The red emergency isolator of an electric truck is pressed through a hole in the hood. It has to stay on the truck, with its heavy cables, when the hood comes off. Design what holds it, for 100 trucks a year.

Coordinates: x from the centre line, y back from the nose, z up from the ground.
- Support: an upright panel with its front face at y 534 and M5 threads at x 221 and 253, z 860.
- Isolator: axis at x 237, y 410. Its body, 58 x 44 x 75 deep, hangs below z 916. A 22 mm neck rises from it, with M5 threads 22 mm to each side in x.
- Hood underside: z 926 at the lowest.
- A contactor below reaches z 830; a fuse beside it reaches x 186.
- A hand presses the knob down with 200 N.

The isolator hangs 124 mm in front of its panel, just below the hood, so the bracket is a simple angle: a 60 mm strip of 5 mm S235, laser-cut and folded once. The arm is 150 mm long and the upright 76 mm high.

The arm lies between z 916 and 921. This leaves about 5 mm below the hood, enough for the low heads of the isolator's screws. The upright ends at z 845, 15 mm above the contactor.

A 200 N push makes 24 N m in the upright. The weakest section is across its two 5.5 mm screw holes, where that gives 24,300 / 204 mm³ = 119 MPa. The screws sit only 15 mm above the lower edge, so each is pulled with about 0.8 kN, which an M5 carries.

The neck passes a 22.5 mm hole, with a 5.5 mm hole on each side for the screws.

The part in FreeCAD (millimetres):

```python
"""Isolator bracket. The isolator and its cables stay on the truck when the hood is lifted; only the knob is unscrewed."""

import math
import FreeCAD as App
import Part
from FreeCAD import Vector

SIDES = (1, -1)  # right, left
CLEAR = {3: 3.4, 4: 4.5, 5: 5.5, 6: 6.6, 8: 9, 10: 11, 12: 13.5, 16: 17.5}  # clearance holes, ISO 273 medium
BULKHEAD_YS = (542, 777)
ISOLATOR = (237, 410)
ISOLATOR_SCREWS = [(-22, 0), (22, 0)]
ISOLATOR_Z, ISOLATOR_BRACKET_T, ISOLATOR_BRACKET_W = 916, 5, 60  # it hangs from a bracket on the power panel
SINK_T = 8

ISOLATOR_BRACKET_SCREWS = [(ISOLATOR[0] + s * 16, 860) for s in SIDES]
SINK_Y = BULKHEAD_YS[0] - SINK_T
PANEL_HOLE = 22.5  # IEC 60947-5-1

t, (x, y) = ISOLATOR_BRACKET_T, ISOLATOR

# The section of bent sheet: the bend has the inner radius r
r = t
x0 = x - ISOLATOR_BRACKET_W / 2
top = ISOLATOR_Z + t
bend_y, bend_z = SINK_Y - t - r, ISOLATOR_Z - r
c = math.sqrt(0.5)

p1 = Vector(x0, SINK_Y, 845)
p2 = Vector(x0, SINK_Y, bend_z)
outer = Vector(x0, bend_y + (r + t) * c, bend_z + (r + t) * c)
p3 = Vector(x0, bend_y, top)
p4 = Vector(x0, y - 26, top)
p5 = Vector(x0, y - 26, ISOLATOR_Z)
p6 = Vector(x0, bend_y, ISOLATOR_Z)
inner = Vector(x0, bend_y + r * c, bend_z + r * c)
p7 = Vector(x0, SINK_Y - t, bend_z)
p8 = Vector(x0, SINK_Y - t, 845)

section = Part.Wire([
    Part.LineSegment(p1, p2).toShape(),
    Part.Arc(p2, outer, p3).toShape(),
    Part.LineSegment(p3, p4).toShape(),
    Part.LineSegment(p4, p5).toShape(),
    Part.LineSegment(p5, p6).toShape(),
    Part.Arc(p6, inner, p7).toShape(),
    Part.LineSegment(p7, p8).toShape(),
    Part.LineSegment(p8, p1).toShape(),
])
part = Part.Face(section).extrude(Vector(ISOLATOR_BRACKET_W, 0, 0))

holes = [Part.makeCylinder(CLEAR[5] / 2, t, Vector(u, SINK_Y - t, v), Vector(0, 1, 0)) for u, v in ISOLATOR_BRACKET_SCREWS]
holes.append(Part.makeCylinder(PANEL_HOLE / 2, t, Vector(x, y, ISOLATOR_Z)))
holes += [Part.makeCylinder(CLEAR[5] / 2, t, Vector(x + u, y + v, ISOLATOR_Z)) for u, v in ISOLATOR_SCREWS]

result = part.cut(holes)
Part.show(result)
```
